Between two drone arms that fold on separate pivots there is a 5 mm gap, closed above and below by plates. The piece wanted here keeps the plates apart and houses a spring catch for each arm.

From the frame's centre, x towards the arms, in mm:
- Pivots at (42.5, ±32); arm tails sweep a 16 radius round them.
- Each catch lies on a line from its pivot at 45° back towards the centre line. A roller, 4 × 4 and upright, moves between 16.9 and 18 from the pivot. Behind it sits a coil spring, 3.9 across and 10.5 long as fitted, pushing with up to 38 N.
- Screw heads 5.7 across hang from the upper plate at (15.25, ±15.25).
- M3 body screws pass at (42, ±14) and clamp the plates.
- Three 2.5 mm thread-cutting screws come from above at (22, 0) and (29.5, ±11).
- The lower plate goes on last and ends at x 47.
- The arms are nominally 5 mm thick; spacing must follow their real thickness.
- Damp use. 4,000 a year.

Spacing must follow the arms' real thickness, so I cut this piece from the same 5 mm phenolic sheet. Any variation in the sheet then affects both alike.

Two bays of 16.3 mm radius clear the arm tails by 0.3 mm. A pocket 4.1 mm wide and 4.2 mm deep opens into each bay and guides roller and spring, leaving a 0.8 mm floor. The pockets face the lower plate, so the loose pieces are laid in first and shut in afterwards. A router cannot leave square corners, so the spring's seat is relieved sideways and the spring's end can lie flat.

Two shallow round notches fit against the hanging screw heads with 0.1 mm of play and locate the piece before it is screwed down. Open notches, 3.4 mm wide, pass the body screws. The three pilot holes are 2.15 mm, 0.86 of the screw's diameter, so each screw cuts its own thread through the full sheet.

The model, in FreeCAD:

```python
"""Arm lock. Lies with its pockets up, and is fitted turned over."""

import math
import FreeCAD as App
import Part
from FreeCAD import Vector

ARM_T = 5
PIVOT_X, PIVOT_Y = 42.5, 32
CATCH_WAY, CATCH = 225, 1.1  # its line from the front left pivot, and its lift
ROLLER_D = 4
SPRING_FITTED = 10.5
INNER_POST = (42, 14)
LOCK_SCREW_MID = (22, 0)
LOCK_SCREW_SIDE = (29.5, 11)
STACK_PITCH = 30.5  # 30.5 x 30.5 M3 flight stack
EDGE_R = 1
INSIDE_R = 1.5
BLEND_R = 3
TAIL_R = 16
LOWER_END = (47, 19.5, BLEND_R)
LOCK_BACK = (19, 2, 3)
WING_L, WING_HALF = 36, 6  # along a catch's line, and beside it
LOCK_PILOT = 2.15  # 0.86 of the screw
TAIL_PLAY, HEAD_PLAY = 0.3, 0.1  # round an arm's tail, and round the stack screws' heads, which locate the lock
BODY_NOTCH_W = 3.4
POCKET_W, POCKET_DEPTH = 4.1, 4.2  # the lower plate shuts the pockets
BUTTON_D = 5.7


def on_arm(u, v, angle):
    """Where a point of the front left arm lies in the frame, with the arm at that angle to the body."""
    turn = math.radians(angle)
    return PIVOT_X + u * math.cos(turn) - v * math.sin(turn), PIVOT_Y + u * math.sin(turn) + v * math.cos(turn)


def on_catch(out, aside=0):
    """A point of the frame by its distance from the front left pivot along the catch's line, and beside that line."""
    return on_arm(out, aside, CATCH_WAY)


def right(points):
    """The same points on the other side of the centre line, in reverse order."""
    return [(x, -y, *rest) for x, y, *rest in reversed(points)]


def pair(point):
    return [point, *right([point])]


def profile(corners, height):
    """A prism on corners (x, y, radius)."""
    points = [Vector(x, y, 0) for x, y, _ in corners]
    solid = Part.Face(Part.makePolygon(points + points[:1])).extrude(Vector(0, 0, height))
    for x, y, radius in corners:
        if radius:
            middle = Vector(x, y, height / 2)
            solid = solid.makeFillet(radius, [e for e in solid.Edges if e.CenterOfMass.distanceToPoint(middle) < 0.01])
    return solid


PIVOTS = pair((PIVOT_X, PIVOT_Y))
STACK = pair((STACK_PITCH / 2, STACK_PITCH / 2))
LOCK_SCREWS = [LOCK_SCREW_MID, *pair(LOCK_SCREW_SIDE)]
ROLLER_ORBIT = TAIL_R + ROLLER_D / 2 - CATCH
SPRING_NOSE = ROLLER_ORBIT + ROLLER_D / 2
SPRING_SEAT = SPRING_NOSE + SPRING_FITTED
CATCH_WAYS = [CATCH_WAY, -CATCH_WAY]


def catch_pockets():
    """Each guides a roller and its spring; the corners of the spring's seat are relieved sideways."""
    mouth = ROLLER_ORBIT - ROLLER_D
    side, floor = POCKET_W / 2, ARM_T - POCKET_DEPTH
    relief = SPRING_SEAT - 2 * INSIDE_R
    a = Vector(relief, -side, floor)
    b = Vector(SPRING_SEAT, -side, floor)
    c = Vector(SPRING_SEAT, side, floor)
    d = Vector(relief, side, floor)
    outline = Part.Wire([
        Part.Arc(a, Vector(SPRING_SEAT - INSIDE_R, -side - INSIDE_R, floor), b).toShape(),
        Part.LineSegment(b, c).toShape(),
        Part.Arc(c, Vector(SPRING_SEAT - INSIDE_R, side + INSIDE_R, floor), d).toShape(),
        Part.makePolygon([d, Vector(mouth, side, floor), Vector(mouth, -side, floor), a]),
    ])
    pocket = Part.Face(outline).extrude(Vector(0, 0, POCKET_DEPTH))
    return [
        pocket.rotated(Vector(0, 0, 0), Vector(0, 0, 1), way).translated(Vector(x, y, 0))
        for (x, y), way in zip(PIVOTS, CATCH_WAYS)
    ]


def body_notch(x, y):
    """A round-ended notch that opens outwards into the arm's bay."""
    r = BODY_NOTCH_W / 2
    out = math.copysign(1, y)
    a, b = Vector(x - r, y, 0), Vector(x + r, y, 0)
    end = y + out * 2 * BODY_NOTCH_W
    outline = Part.Wire([
        Part.Arc(a, Vector(x, y - out * r, 0), b).toShape(),
        Part.makePolygon([b, Vector(x + r, end, 0), Vector(x - r, end, 0), a]),
    ])
    return Part.Face(outline).extrude(Vector(0, 0, ARM_T))


front, bay = LOWER_END[0], TAIL_R + TAIL_PLAY
half = [LOCK_BACK, (*on_catch(WING_L, -WING_HALF), INSIDE_R), (*on_catch(0, -WING_HALF), 0), (front, PIVOT_Y, 0)]
lock = profile([*half, *right(half)], ARM_T)
for x, y in PIVOTS:
    lock = lock.cut(Part.makeCylinder(bay, ARM_T, Vector(x, y, 0)))

# the upright edges where the bays meet the outline
bay_edges = []
for edge in lock.Edges:
    c = edge.CenterOfMass
    if abs(c.z - ARM_T / 2) < 0.01 and abs(math.dist((c.x, abs(c.y)), PIVOTS[0]) - bay) < 0.01:
        bay_edges.append(edge)
lock = lock.makeFillet(EDGE_R, bay_edges)

# turned so that the cylinder's seam stays clear of the lock
head = Part.makeCylinder(BUTTON_D / 2 + HEAD_PLAY, ARM_T).rotated(Vector(0, 0, 0), Vector(0, 0, 1), 180)
for x, y in STACK:
    lock = lock.cut(head.translated(Vector(x, y, 0)))
for x, y in pair(INNER_POST):
    lock = lock.cut(body_notch(x, y))
for pocket in catch_pockets():
    lock = lock.cut(pocket)
for x, y in LOCK_SCREWS:
    lock = lock.cut(Part.makeCylinder(LOCK_PILOT / 2, ARM_T, Vector(x, y, 0)))

result = lock
Part.show(result)
```
